The post of a glazing head is a frame that swings through 90°; you have its bottom plate. 60 a year.

Datum is the swing axis, x ahead and y sideways. From below, a pivot pin enters with a 24 mm spigot, 18 long, drawn up by a 44 mm cap on top. A fixed 16 mm dowel comes up from underneath at radius 62. It must stop the swing at both ends, and stands 45° to the left when the post is straight, 45° to the right at full swing.

On top stand two 20 × 60 rails, centred at x 5, y ±148, long side fore and aft; two 40 mm guide bars at x 5, y ±102; and a cylinder rod at x −52, y 0. Bars and rod have M12 threads in their ends. The cylinder presses down with up to 25 kN.

Only 3 mm is free underneath, and side walls stand 170 from the axis.

With 3 mm beneath the plate no screw head may stand out, so the three M12 screws are countersunk from below. That asks for thickness: 20 mm S355, which also holds the pin's spigot with 2 mm in hand, so that the cap clamps the plate and not the pin.

The cylinder presses 52 mm behind the pivot: 25,000 × 52 = 1.3 kN·m. Nothing supports the plate ahead of the pivot, so this moment goes out to the rails and twists the two arms, 0.65 kN·m each. In a section of 60 × 20 that gives 650,000 / (0.267 × 60 × 20²), roughly 100 MPa of shear, or 175 MPa equivalent, even if the guide bars take no share. That is about half the yield strength of S355 at this thickness, 345 MPa.

The swing stop is a curved slot, 17 mm wide, at radius 62 in front of the pivot. Its ends meet the dowel 45° to each side, so one slot makes both stops without extra parts.

The outline follows what it carries. It reaches out to the rails as arms just 60 mm wide, their corners 162 mm from the axis, so they pass the side walls. In the middle it reaches 84 mm from the axis both fore and aft, round the slot and the rod. It is laser-cut, with the pivot hole bored.

The part in CadQuery (millimetres):

```python
"""Lower post plate."""

import math
import cadquery as cq

RAIL_Y = 148
SWING_STOP_R = 62
SWING_SPIGOT = 24
POST_T = 20
GUIDES = [(5, -102), (5, 102)]
FINE_RAM = (-52, 0)
CLEAR = {4: 4.5, 5: 5.5, 6: 6.6, 8: 9, 10: 11, 12: 13.5, 16: 17.5}


def polar(radius, angle, about=(0, 0)):
    return about[0] + radius * math.cos(math.radians(angle)), about[1] + radius * math.sin(math.radians(angle))


def arc_slot(sketch, radius, start, end, pin):
    """A curved slot, 1 wider than the pin, whose ends the pin meets at the two angles."""
    r, short = pin / 2 + 0.5, math.degrees(0.5 / radius)
    a, b = start + short, end - short
    return (
        sketch.moveTo(*polar(radius + r, a))
        .threePointArc(polar(radius + r, (a + b) / 2), polar(radius + r, b))
        .threePointArc(polar(r, b + 90, polar(radius, b)), polar(radius - r, b))
        .threePointArc(polar(radius - r, (a + b) / 2), polar(radius - r, a))
        .threePointArc(polar(r, a - 90, polar(radius, a)), polar(radius + r, a))
        .close()
    )


edge = [(-84, 45), (-25, 128), (-25, RAIL_Y + 10), (35, RAIL_Y + 10), (35, 120), (84, 45)]

sketch = (
    cq.Workplane("XY", origin=(0, 0, -POST_T / 2))
    .polyline(edge + [(x, -y) for x, y in edge[::-1]])
    .close()
    .moveTo(0, 0)
    .circle(SWING_SPIGOT / 2)
)
part = arc_slot(sketch, SWING_STOP_R, -45, 45, 16).extrude(POST_T)

# Round the outer corners, then the necks below the rails
part = part.edges("|Z").edges("<X or >X").fillet(30)
part = part.edges("|Z").filter(lambda e: 100 < abs(e.Center().y) < 150).fillet(20)

part = (
    part.faces("<Z")
    .workplane(origin=(0, 0, 0))
    .pushPoints([*GUIDES, FINE_RAM])
    .cskHole(CLEAR[12], 2 * 1.12 * 12, 90)
)

result = part
```
